A belt drive on a take-out robot, which works inside a fence, must be covered from above and at both ends. Two side plates already close the middle of its flanks.

Datum: the face of the plate that the drive stands on, midway between its idlers.

- Side plates: 88 mm over their outsides, tops 111.5 mm up and about 100 mm long, with four M4 threads at 30 × 76 mm.
- Pulley: 83 mm across, axis 61.5 mm up.
- Idlers: 100 mm across, axes 82 mm to either side and 9.5 mm up. They turn at up to 1.2 m/s.
- Room: 118 mm up and 140 mm to either side.
- It comes off for belt changes, with hand tools.
- No load but a hand's push; it travels with the drive.
- 240 a year.

One strip of 1.5 mm DC01, folded four times, follows the drive like a tent. It needs no welds, and at 88 mm wide its edges lie flush with the side plates' outsides. Beside the idlers a gap of some 30 mm stays open between side plate and guard; that relies on the fence.

The flat top rests on the side plates and is held by four M4 screws through 4.5 mm holes. That puts its outside 113 mm up, within the 118 allowed. From there it slopes down to knees 35.5 mm up, then drops straight and ends 2 mm above the mounting plate, close enough to stop a finger and free of contact.

The idlers set the width. They reach 132 mm from the middle; the guard's inside is at 135.2 and its outside at 136.8. So there is 3 mm of air inside and 3 mm to the limit outside. The slope clears the idlers by about 5 mm.

Powder coating protects it and shows wear.

CAD program (CadQuery, mm):

```python
"""Drive guard. z = 0 lies 54.5 mm below the face of the plate that the drive stands on; x runs along the belt."""

import math
import cadquery as cq

CLEAR = {3: 3.4, 4: 4.5, 5: 5.5, 6: 6.6, 8: 9, 10: 11}
BLOCK = {25: (40, 5.5, 48, 84, 58, 35, 35, 8), 20: (30, 4.6, 44, 77.5, 50.5, 36, 32, 6)}
SKIM = 0.5  # the guide rails' seats lie so far below z = 0
GUIDE_H = BLOCK[25][0]
WIDE = 50
NARROW = 30
OMEGA = {WIDE: (82, 116), NARROW: (38, 112)}  # idlers' distance from the middle, pulley's height
CHEEK_T = 12
CHEEK_GAP = 7
CHEEK_CROWN = 50
CROWN_HOLES = 30
GUARD_KNEE = (136, 90)
PLATE_T = 15
THIN_SHEET = 1.5

CHEEK_FOOT = GUIDE_H + PLATE_T - SKIM  # height of the mounting plate's face above z = 0
CROWN_Z = OMEGA[WIDE][1] + CHEEK_CROWN


def hood(off):
    """A solid hood whose skin lies off outside the middle of the sheet."""
    t = THIN_SHEET
    knee_x, knee_z = GUARD_KNEE
    crown_x, crown_z = CHEEK_CROWN + 2, CROWN_Z + t / 2
    lean = math.atan2(knee_x - crown_x, crown_z - knee_z)  # the slope's angle from the vertical
    half = [
        (knee_x + off, CHEEK_FOOT + 2),
        (knee_x + off, knee_z + off * math.tan(lean / 2)),
        (crown_x + off * math.tan((math.pi / 2 - lean) / 2), crown_z + off),
    ]
    return (
        cq.Workplane("XZ")
        .polyline(half + [(-x, z) for x, z in half[::-1]])
        .close()
        .extrude(WIDE / 2 + CHEEK_GAP + CHEEK_T, both=True)
        .edges("|Y and (not <Z)")
        .fillet(1.5 * t + off)
    )


def make_drive_guard():
    t = THIN_SHEET
    return (
        hood(t / 2)
        .cut(hood(-t / 2))
        .faces(">Z")
        .workplane(origin=(0, 0, CROWN_Z + t))
        .rarray(CROWN_HOLES, WIDE + 2 * CHEEK_GAP + CHEEK_T, 2, 2)
        .hole(CLEAR[4], t)
    )


result = make_drive_guard()
```
